Two of the balancer's coil springs stand one inside the other and must not rub. Design the piece that keeps them concentric at their ends.

From the common axis: the inner of the two springs is 134 mm outside, of 13 mm wire. The one around it is 146 mm inside, of 17 mm wire. They are wound opposite ways and ground flat at the ends. At one end they bear on a C45 steel piston, at the other on a mild steel cover; both faces are flat, and both need this piece. The springs work between 518 and 278 mm long, so the middle of the can must stay free.

The springs' thrust goes straight into piston and cover. Only the side force of a bowing spring reaches your part. It must not come loose, since nobody opens the can in service. We need 600 a year.

Only 6 mm of radius is free between the springs, so the part is a plain ring in that gap. With a bore of 136 and an outside of 144 mm it is 4 mm thick and clears each spring by 1 mm. One ring thus centres both.

It is 16 mm high. That covers the inner spring's 13 mm end coil completely and nearly all of the outer one's 17 mm. More height would reach coils that move.

I turn it from S235 tube, which leaves little to cut away and welds readily to the mild steel cover. The C45 piston hardens and can crack beside a cold weld, so it is heated to 200 to 250 °C before welding and cools slowly afterwards. A sound weld cannot shake loose in a closed can. It runs all round the ring's outer foot, in the chamfer, and is dressed flush with the ring's wall and the springs' seat: the end coil is only 1 mm away, and would ride up on a bead that stands out. All edges have a 1 mm chamfer, so a spring slides over the ring as the can is closed. The ring is the same at both ends.

The part in build123d (millimetres):

```python
"""Core ring."""

import math
from collections import namedtuple
from build123d import *

REAM_STOCK = 0.3
EDGE_BREAK, CHAMFER_OFF = 0.5, 0.8  # on cut edges that a hand meets
Bored = namedtuple("Bored", "at along d depth cored fit lead", defaults=(0, False, 0))
Faced = namedtuple("Faced", "low high along")
Slot = namedtuple("Slot", "at along wide depth")
Rim = namedtuple("Rim", "path level along opening", defaults=(False,))


def polar(r, angle, centre=(0, 0)):
    return centre[0] + r * math.cos(math.radians(angle)), centre[1] + r * math.sin(math.radians(angle))


def level(points, z):
    return [(x, y, z) for x, y in points]


def arcs(path, inset=0.0):
    """An outline runs anticlockwise round circles (x, y, r), hollow where r is negative, on their common tangents.
    A bare radius between two circles is a blend that touches both. Gives start, middle, end and radius of each arc."""
    circles = []
    for k, item in enumerate(path):
        if not isinstance(item, tuple):
            a, b = path[k - 1], path[(k + 1) % len(path)]
            da, db, span = abs(a[2] - item), abs(b[2] - item), math.dist(a[:2], b[:2])
            turn = math.copysign(math.acos((da * da + span * span - db * db) / (2 * da * span)), item)
            item = (*polar(da, math.degrees(math.atan2(b[1] - a[1], b[0] - a[0]) + turn), a), item)
        circles.append(item)
    headings = []
    for a, b in zip(circles, circles[1:] + circles[:1]):
        sine = (a[2] - b[2]) / math.dist(a[:2], b[:2])
        headings.append(math.atan2(b[1] - a[1], b[0] - a[0]) + math.asin(sine if abs(sine) < 1 - 1e-9 else round(sine)))
    found = []
    for (x, y, r), first, last in zip(circles, headings[-1:] + headings, headings):
        sweep = (last - first) % math.tau if r >= 0 else -((first - last) % math.tau)
        found.append((*[(x + (r - inset) * math.sin(t), y - (r - inset) * math.cos(t)) for t in (first, first + sweep / 2, first + sweep)], r - inset))
    return found


def outline(path, z=0.0, inset=0.0):
    if len(path) == 1:
        return Wire([Edge.make_circle(path[0][2] - inset, Plane((*path[0][:2], z)))])
    parts, edges = arcs(path, inset), []
    for (start, middle, end, r), after in zip(parts, parts[1:] + parts[:1]):
        if r:
            edges.append(Edge.make_three_point_arc(*level((start, middle, end), z)))
        if math.dist(end, after[0]) > 1e-4:
            edges.append(Edge.make_line((*end, z), (*after[0], z)))
    return Wire(edges)


def prism(path, z0, z1):
    return Solid.extrude(Face(outline(path, z0)), (0, 0, z1 - z0))


def block(low, high):
    return Solid.make_box(*(abs(b - a) for a, b in zip(low, high)), Plane(tuple(map(min, low, high))))


def spun(profile):
    """A body of revolution about z, from points (r, z)."""
    return Solid.revolve(Face(Wire.make_polygon([(r, 0, z) for r, z in profile])), 360, Axis.Z)


def ring_profile(bore, outside, z0, z1, edge=0.0):
    a, b = bore / 2, outside / 2
    if not edge:
        return [(a, z0), (b, z0), (b, z1), (a, z1)]
    return [(a + edge, z0), (b - edge, z0), (b, z0 + edge), (b, z1 - edge), (b - edge, z1), (a + edge, z1), (a, z1 - edge), (a, z0 + edge)]


def rim_plane(rim):
    return Plane.ZX if rim.along[1] else Plane.XY


def rim_cutter(rim):
    way, side = sum(rim.along), -1 if rim.opening else 1
    z0, z1, inside, outside = rim.level - way * EDGE_BREAK, rim.level + way * (EDGE_BREAK + CHAMFER_OFF), 2 * side * EDGE_BREAK, -side * CHAMFER_OFF
    if len(rim.path) == 1:
        x, y, r = rim.path[0]
        return Pos(x, y) * spun([(r - inside, z0), (r - outside, z0), (r - outside, z1)])
    slope, wall = (Solid.make_loft([outline(rim.path, z0, a), outline(rim.path, z1, b)], ruled=True) for a, b in ((inside, outside), (2 * outside, 2 * outside)))
    return slope - wall if rim.opening else wall - slope


def cutters(feature):
    """The solids that a machined feature takes away."""
    if isinstance(feature, Rim):
        return [rim_plane(feature) * rim_cutter(feature)]
    if isinstance(feature, Faced):
        return [block(feature.low, feature.high)]
    if isinstance(feature, Slot):
        start, end = map(Vector, feature.at)
        return [Plane(start, x_dir=end - start, z_dir=feature.along) * prism([(x, 0, feature.wide / 2) for x in (0, (end - start).length)], 0, feature.depth)]
    r = feature.d / 2
    if isinstance(feature, Bored):
        mouth = [(r + feature.lead, 0), (r, feature.lead)] if feature.lead else [(r, 0)]
        profile = [(0, 0), *mouth, (r, feature.depth), (0, feature.depth)]
    else:
        major = [(feature.tap / 2, -1), (feature.tap / 2, feature.thread), (r, feature.thread)] if feature.tap else [(r, -1)]
        if feature.reamed:
            r -= REAM_STOCK / 2
            major += [(feature.d / 2, feature.depth - 0.5), (r, feature.depth - 0.5)]
        profile = [(0, -1), *major, (r, feature.depth), (0, feature.depth + 0.6 * r)]
    tool = spun(profile)
    return [tool.moved(Plane(at, z_dir=feature.along).location) for at in feature.at]


def machine(features):
    """Cuts the features from the part that is being built."""
    for feature in features:
        add(cutters(feature), mode=Mode.SUBTRACT)


SPRINGS = {"outer": (236, 22, 8.5, 720), "inner": (180, 17, 11.5, 730), "core": (134, 13, 15.5, 625)}  # outside, wire, active coils, free length
SPRING_RING_H, SPRING_RING_WALL, SPRING_RING_GAP = 16, 4, 1  # a ring stands between two springs at each end, and centres both
SPRING_RING_PROFILE, CORE_RING_PROFILE = (ring_profile(bore, bore + 2 * SPRING_RING_WALL, 0, SPRING_RING_H, 1) for bore in (SPRINGS[k][0] + 2 * SPRING_RING_GAP for k in ("inner", "core")))
profile = CORE_RING_PROFILE
features = ()

with BuildPart() as piece:
    with BuildSketch(Plane.XZ):
        Polygon(*profile, align=None)
    revolve(axis=Axis.Z)
    machine(features)

result = piece.part
```
